One of two side arms that join a pool robot's lifting grip to its body. Datum: the pivot axis, at the arm's inner side; y runs along the arm to the grip, z outward.

- Pivot: a shoulder screw, 8 mm, with a head 13 mm across whose underside is at z 4.3. A bush ends at z -0.3. The arm swings 100 degrees each way.
- Grip: its flat end is at z -11. Screws of 4.2 mm enter it at y 201 and 215, where bosses of 9.2 mm stand 1.1 mm out. An air hole of 2.5 mm at y 229.6 must connect.
- Up to y 180, the robot's side lies at z -4 or lower. Outward, z 30 is free.
- A 2 mm outer cover hides the screws. It has snap legs at x ±21, y 28 and 111, and a 2.2 mm screw at y 225.
- Lifting load: 100 N. Sun, chlorinated water.
- 40,000 a year.

The pull is modest. Even with the bow of the arm, 100 N makes only about 2 MPa in its section, so moulding and handling set the walls rather than strength.

The arm is an open channel, 262 x 52 mm and 18.5 deep, injection moulded in ASA, which stands sun. Its back is 2.5 mm thick, and four cross ribs stiffen it. It bows outward by 4.5 mm, away from the robot's side. All screws go in from the open outer face.

At the pivot a boss comes in to z 0, and the screw's head has a seat at z 4, so 0.3 mm of play on each side lets the arm swing. The 4 mm of plastic there bear the load at about 3 MPa.

At the other end a hollow neck, 44 mm across, reaches in to the grip. Its 3.5 mm floor has recesses that fit over the grip's bosses, which help the screws in shear, and the air hole.

The rim is stepped for the cover. Pins through the back of the mould form four catches for its legs, without slides.

The part in CadQuery (millimetres):

```python
"""Arm. Its y runs up from the pivot, its z outward."""

import math
import cadquery as cq

DRAFT = 0.6  # usual draft of the mouldings
SHUT_OFF = 3  # draft of the faces on which a mould's halves slide shut
WALL = 2.5
CORNER = 1.2
CLEAR = 4.5
BOSS = 9.4
PLAY = 0.3  # running clearance of moulded bearings
PIVOT_D = 8
PIVOT_BUSH_D = 26
ARM_Y, ARM_L, ARM_R, ARM_T, ARM_BOW, COVER_T = 212, 210, 26, 18.5, 4.5, 2
SNAP_YS, SNAP_X, SNAP_LEVEL = (28, 111), 21.3, 8
NECK_Y, NECK_R, ANCHOR_YS, HEAD_SEAT = 213, 22, (201, 215), 4
COVER_SCREW_Y = 225
GRIP_END = 201
AIR_HOLE_D = 2.5
AIR_HOLE_Y = 229.6


def slope(length, draft=DRAFT):
    return abs(length) * math.tan(math.radians(draft))


def outline(z, inset):
    """The arm's outline at height z, moved inward by inset."""
    r = ARM_R - inset
    s = r * math.sqrt(0.5)
    return (
        cq.Workplane("XY", origin=(0, 0, z))
        .moveTo(-r, 0)
        .threePointArc((-s, -s), (0, -r))
        .threePointArc((s, -s), (r, 0))
        .lineTo(r, ARM_L)
        .threePointArc((s, ARM_L + s), (0, ARM_L + r))
        .threePointArc((-s, ARM_L + s), (-r, ARM_L))
        .close()
        .val()
    )


def drafted_plan(z0, z1, inset):
    """A prism that has the arm's outline at z0 and narrows toward z1."""
    wires = [outline(z0, inset), outline(z1, inset + slope(z1 - z0))]
    return cq.Workplane(obj=cq.Solid.makeLoft(wires, True))


def drafted(x, y, width, height, z0, z1, draft=DRAFT):
    """A block centred on (x, y) that has its full size at z0 and narrows toward z1."""
    s = 2 * slope(z1 - z0, draft)
    return (
        cq.Workplane("XY", origin=(x, y, z0))
        .rect(width, height)
        .workplane(offset=z1 - z0)
        .rect(width - s, height - s)
        .loft(ruled=True)
    )


def peg(d, root, tip, draft=DRAFT, lead=0.0):
    """A boss or core pin along z, d across at its tip; lead widens a hole's mouth."""
    r, way = d / 2 + slope(tip - root, draft), math.copysign(1, tip - root)
    mouth = [(r + lead, root), (r, root + way * lead)] if lead else [(r, root)]
    return (
        cq.Workplane("XZ")
        .polyline([(0, root), *mouth, (d / 2, tip), (0, tip)])
        .close()
        .revolve(360, (0, 0, 0), (0, 1, 0))
    )


def bow_at(y, level=0.0):
    r = (ARM_L / 2 + ARM_R) ** 2 / (2 * ARM_BOW)
    return level + ARM_BOW - r + math.sqrt(r * r - (y - ARM_L / 2) ** 2)


def under_bow(level):
    """All that lies inboard of the arm's bowed face at that level."""
    start, middle, end = [(y, bow_at(y, level)) for y in (-80, ARM_L / 2, ARM_L + 80)]
    return (
        cq.Workplane("YZ", origin=(-70, 0, 0))
        .moveTo(*start)
        .threePointArc(middle, end)
        .lineTo(ARM_L + 80, -60)
        .lineTo(-80, -60)
        .close()
        .extrude(140)
    )


NECK_Z = GRIP_END - ARM_Y
NECK_SEAT = NECK_Z + 3.5

top = ARM_T + ARM_BOW + 1
arm = drafted_plan(top, -3, -0.1).intersect(under_bow(ARM_T)).cut(under_bow(0))
arm = arm.faces("<Z").edges().fillet(2)
arm = arm.faces(">Z").edges().fillet(1.2)
arm = arm.union(peg(2 * NECK_R - 0.3, 4, NECK_Z, 1.2).translate((0, NECK_Y, 0)))
arm = arm.union(peg(PIVOT_BUSH_D, 3, 0))

room = drafted_plan(top, -3, 2.8).cut(under_bow(WALL)).faces("<Z").edges().fillet(CORNER)
cover_seat = drafted_plan(top, 10, 2).cut(under_bow(ARM_T - COVER_T))
neck_room = peg(2 * (NECK_R - WALL) - 0.3, 8, NECK_SEAT, 1.2).faces("<Z").edges().fillet(CORNER)
arm = arm.cut(room).cut(cover_seat).cut(neck_room.translate((0, NECK_Y, 0)))

arm = arm.union(peg(19, 2, HEAD_SEAT + 5))  # socket of the pivot screw's head
arm = arm.cut(peg(14, top, HEAD_SEAT)).cut(peg(PIVOT_D + PLAY, HEAD_SEAT, 0, lead=0.4))

for y in (50, 85, 135, 170):  # cross ribs
    arm = arm.union(drafted(0, y, 2 * (ARM_R - 2), 1.6, bow_at(y, 1.5), bow_at(y, 11)))

for y in SNAP_YS:  # catches for the cover
    low = bow_at(y, SNAP_LEVEL)
    catch = (
        cq.Workplane("XZ", origin=(0, y + 3.5, 0))
        .polyline([(SNAP_X, low), (24, low), (24, low + 4), (23.2, low + 4), (SNAP_X, low + 1)])
        .close()
        .extrude(7)
    )
    arm = arm.union(catch).union(catch.mirror("YZ"))

# The core pins that form the undersides of the catches. Three sides of each shut on the core; the fourth lies along the arm's wall.
between_walls = drafted(0, 0, 2 * 23.4, 2 * ARM_L, -5, ARM_T)
for y in SNAP_YS:
    for k in (-1, 1):
        pin = drafted(k * (16.3 + ARM_R) / 2, y, ARM_R - 16.3, 9, bow_at(y, -1), bow_at(y, SNAP_LEVEL), SHUT_OFF)
        arm = arm.cut(pin.intersect(between_walls))

arm = arm.union(peg(5.4, NECK_SEAT - 1, 3).translate((0, COVER_SCREW_Y, 0)))
arm = arm.cut(peg(1.6, 3, NECK_SEAT + 1).translate((0, COVER_SCREW_Y, 0)))

neck_end = cq.Workplane("XY", origin=(0, 0, NECK_Z))
anchors = [(0, y) for y in ANCHOR_YS]
arm = arm.cut(neck_end.pushPoints(anchors).circle(CLEAR / 2).extrude(NECK_SEAT + 1 - NECK_Z))
arm = arm.cut(neck_end.pushPoints(anchors).circle((BOSS + 0.2) / 2).extrude(1.3))
# lets the arm's air out through the grip's end
arm = arm.cut(neck_end.pushPoints([(0, AIR_HOLE_Y)]).circle(AIR_HOLE_D / 2).extrude(NECK_SEAT + 1 - NECK_Z))

result = arm
```
